The innermost of three nested shafts in a robot's forearm drives the tool's rotation. The datum is the front face of its rear ball bearing.

- Rear bearing 20 x 42 x 12 mm, behind the datum.
- Keyed gear with a Ø20 bore, 12 to 40 mm behind. It must be held axially. A cover face stands at 44 mm behind.
- Surrounding tube: Ø26 bore, turning at another speed, up to 898 mm ahead. A needle bearing for Ø22 follows, from 898 to 914 mm.
- Driven shaft: a broached involute socket, module 1, 17 teeth, from 925 to 950 mm, with a countersunk Ø20 mouth. It is pushed on blind when the wrist is fitted.
- The part is inserted from the rear, through the tube and the needle bearing.
- Peak torque 35 N m, up to 1,714 rpm.
- Greased at both ends.
- 400 a year.

Whirling sets the thickness. A Ø24 bar held only at the ends of its 991 mm length would whirl near 2,980 rpm, well above 1,714. Ø24 also leaves 1 mm all round in the tube.

All that lies ahead of the Ø24 bar passes the needle bearing, so the shaft can enter from behind: a Ø22 needle track, then a spline of Ø19 over its tips. The spline is 20 mm long. At 35 N m its 17 teeth carry about 240 N each.

The Ø14 neck behind the spline lies below the tooth root and lets the hob run out. It is the weakest section, at 65 MPa in shear.

C45 bar is turned at both ends, and the spline is hobbed. Only the front end, where needles and spline work, is induction-hardened; then the seats are ground. At the rear a Ø20 seat takes the bearing and the gear, with a 6 mm key and a circlip groove behind the gear.

CAD program (FreeCAD, mm):

```python
"""J6 shaft, along z with its spline ahead at +z. The brief's datum, the front face of the rear bearing, is at z = -73."""

import math
import FreeCAD as App
import Part
from FreeCAD import Vector

LEAD = 0.8  # lead-in chamfer of seats and shaft ends


def polar(radius, angle):
    return Vector(radius * math.cos(angle), radius * math.sin(angle), 0)


def spun(points):
    """A section (radius, height) revolved about z."""
    # The seam lies on -x, between two spline teeth and clear of the key seat
    corners = [Vector(-r, 0, z) for r, z in points]
    section = Part.Face(Part.makePolygon(corners + corners[:1]))
    return section.revolve(Vector(0, 0, 0), Vector(0, 0, 1), 360)


def profile(steps):
    """The corners (radius, z) of a turned contour, given as (z, d, z, d, ..., z), with a lead-in at each free edge."""
    points = []
    for k in range(1, len(steps), 2):
        r = steps[k] / 2
        for z, other, way in ((steps[k - 1], k - 2, 1), (steps[k + 1], k + 2, -1)):
            rise = r - steps[other] / 2 if 0 < other < len(steps) else 3 * LEAD
            lead = min(LEAD, rise / 2, (steps[k + 1] - steps[k - 1]) / 4) if rise > 0.4 else 0
            points += [(r - lead, z), (r, z + way * lead)][::way] if lead else [(r, z)]
    return points


KEYS = {20: (6, 2.5, 3.5), 24: (8, 3, 4), 25: (8, 3, 4), 35: (10, 3, 3), 55: (10, 3, 3)}  # parallel keys by shaft (the tubes take a low one): width, proud of it, sunk in it
NEEDLES = {"HK2216": (22, 28, 16), "HK2020": (20, 26, 20), "HK1616": (16, 22, 16)}
CLIPS = {20: (19, 1.3, 24.2), 25: (23.9, 1.3, 29.9), 35: (33, 1.6, 40.8)}  # DIN 471 by shaft: the groove's diameter and width, and the ring's outside


def seat_d(d):
    """A ground shaft under inner rings and gears: k5 to m5."""
    return d + (0.01 if d == 20 else 0.02)


def turned_groove(root, start, width):
    return spun([(root / 2, start), (root, start), (root, start + width), (root / 2, start + width)])


def make_key(d, length):
    """Lies in its shaft, on +x, about z = 0."""
    width, proud, sunk = KEYS[d]
    x, r, h = d / 2 - sunk, width / 2, (length - width) / 2
    slot = Part.Wire([
        Part.LineSegment(Vector(x, r, -h), Vector(x, r, h)).toShape(),
        Part.Arc(Vector(x, r, h), Vector(x, 0, h + r), Vector(x, -r, h)).toShape(),
        Part.LineSegment(Vector(x, -r, h), Vector(x, -r, -h)).toShape(),
        Part.Arc(Vector(x, -r, -h), Vector(x, 0, -h - r), Vector(x, r, -h)).toShape(),
    ])
    return Part.Face(slot).extrude(Vector(sunk + proud, 0, 0))


PRESSURE = math.radians(20)


def flank(module, teeth, count, over, backlash):
    """Points of an involute flank from root to tip: radius, and angle from the tooth's middle in radians."""
    pitch = module * teeth / 2
    base, root, tip = pitch * math.cos(PRESSURE), pitch - 1.25 * module, pitch + module + over
    start = max(base, root)

    def half(radius):
        a = math.acos(min(base / radius, 1))
        return (math.pi * module / 2 - backlash) / (2 * pitch) + math.tan(PRESSURE) - PRESSURE - math.tan(a) + a

    return [(r, half(r)) for r in [root] * (base > root) + [start + (tip - start) * k / (count - 1) for k in range(count)]]


def tooth_gaps(module, teeth, start, end, backlash):
    """What the hob takes away between two heights."""
    side = flank(module, teeth, 3, 0.2, backlash)
    edges = []
    for k in range(teeth):
        middle = 2 * math.pi * k / teeth
        root, foot, mid, tip = [polar(r, middle - a) for r, a in side]
        root2, foot2, mid2, tip2 = [polar(r, middle + a) for r, a in side]
        next_root = polar(side[0][0], middle + 2 * math.pi / teeth - side[0][1])
        edges += [
            Part.LineSegment(root, foot).toShape(),
            Part.Arc(foot, mid, tip).toShape(),
            Part.LineSegment(tip, tip2).toShape(),
            Part.Arc(tip2, mid2, foot2).toShape(),
            Part.LineSegment(foot2, root2).toShape(),
            Part.LineSegment(root2, next_root).toShape(),
        ]
    toothed = Part.Face(Part.Wire(edges)).extrude(Vector(0, 0, end - start))
    toothed.translate(Vector(0, 0, start))
    return Part.makeCylinder(side[-1][0] + 1, end - start, Vector(0, 0, start)).cut(toothed)


def tip_d(module, teeth):
    return module * (teeth + 2)


J6_WHEEL_START = -113
KEY_LENGTH = {20: 20, 25: 20, 35: 22, 55: 22}

J5_TUBE_END = 841
J6_END = 875
SPLINE_MODULE = 1
SPLINE_TEETH = 17
SPLINE_LENGTH = 20
SPLINE_PLAY = 0.03
TUBE_NEEDLES_X = J5_TUBE_END - NEEDLES["HK2216"][2]
J6_D = 20
J6_OUTSIDE = (-116, seat_d(J6_D), -73, 24, TUBE_NEEDLES_X - 5, NEEDLES["HK2216"][0], J5_TUBE_END + 2, 14,
              J6_END - SPLINE_LENGTH, tip_d(SPLINE_MODULE, SPLINE_TEETH), J6_END)  # 1714 rpm at most; it would whirl near 2980
J6_KEY = -99
J6_GROOVE = J6_WHEEL_START - CLIPS[J6_D][1]

shaft = spun(profile(J6_OUTSIDE) + [(0, J6_OUTSIDE[-1]), (0, J6_OUTSIDE[0])])
shaft = shaft.cut(tooth_gaps(SPLINE_MODULE, SPLINE_TEETH, J6_END - SPLINE_LENGTH, J6_END, SPLINE_PLAY))
shaft = shaft.cut(make_key(J6_D, KEY_LENGTH[J6_D]).translated(Vector(0, 0, J6_KEY)))
shaft = shaft.cut(turned_groove(CLIPS[J6_D][0], J6_GROOVE, CLIPS[J6_D][1]))

result = shaft
Part.show(result)
```
